Water and dirt enter a pool cleaner's filter basket from below at 12 m³/h, and when the pump stops or the basket is lifted out, the dirt must not fall back. The opening, 110 × 20 mm, lies in a 2 mm plastic wall that forms a raised seat of about 119 × 33 mm; from the opening's centre the seat reaches 20 mm forward and 13 mm aft, and three 3.2 mm holes stand 15 mm forward, in the middle and 51 mm to each side. A valve is needed that opens by the flow alone to about 70°, in chlorinated water with sand, 30,000 a year.

A hinge with a pin would jam with sand, so the valve is one piece of silicone that bends. It stays soft and stands chlorinated water.

The sheet is 118 × 33 mm and 1.5 mm thick. It covers the opening by 4 mm at the ends and 3 mm aft, enough to keep dirt in under its own weight. The wider strip in front holds it down and leaves about 5 mm free to bend.

Bending that strip to 70° takes roughly 20 N mm. The stream arrives at 1.5 m/s and pushes with about 5 N at 10 mm, or 50 N mm at first; near 70° the two are about equal.

Three plugs with barbs are pulled through the holes and hold the flap without glue or screws. The barbs alone couldn't be gripped for this: when the 4.4 mm barb starts to jam in its 3.2 mm hole, its cone is only 0.7 mm deep in the 2 mm wall. So each plug has a tail 2.5 mm thick and 15 mm long, of which nearly 14 mm then hang out below the wall; it is pulled from there and then cut off under the barb. The barbs are soft enough to strip out of the mould, so no slides are needed, and a worn flap is replaced by hand.

CAD program (FreeCAD, mm):

```python
"""Inlet flap. The origin is the middle of the sheet's underside, 3.5 forward of the opening's centre; y points aft, z up."""

import FreeCAD as App
import Part
from FreeCAD import Vector

BASKET_WALL = 2
INLET = (110, 24)  # the cleaner's inlet below the basket; the opening under the flap is 4 narrower
FLAP_T = 1.5
TAIL_D, TAIL_LONG = 2.5, 15  # each plug is pulled through its hole by its tail, which is then cut off


def plug_spots(long, wide):
    """Where a flap's three plugs stand, from its middle."""
    return [(k * (long / 2 - 8), 5 - wide / 2) for k in (-1, 0, 1)]


INLET_FLAP = (INLET[0] + 8, INLET[1] + 9)


def flap(long, wide, wall):
    """A rubber flap on z = 0, with three barbed plugs that are pulled through the wall under it."""
    sheet = Part.makeBox(long, wide, FLAP_T, Vector(-long / 2, -wide / 2, 0))
    sheet = sheet.makeFillet(4, [e for e in sheet.Edges if e.BoundBox.ZLength > FLAP_T / 2])
    parts = []
    for x, y in plug_spots(long, wide):
        parts += [
            Part.makeCylinder(1.6, wall, Vector(x, y, -wall)),
            Part.makeCylinder(2.2, 0.5, Vector(x, y, -wall - 0.5)),
            Part.makeCone(TAIL_D / 2, 2.2, 2, Vector(x, y, -wall - 2.5)),
            Part.makeCylinder(TAIL_D / 2, TAIL_LONG, Vector(x, y, -wall - 2.5 - TAIL_LONG)),
        ]
    return sheet.multiFuse(parts).removeSplitter()


result = flap(*INLET_FLAP, BASKET_WALL)
Part.show(result)
```
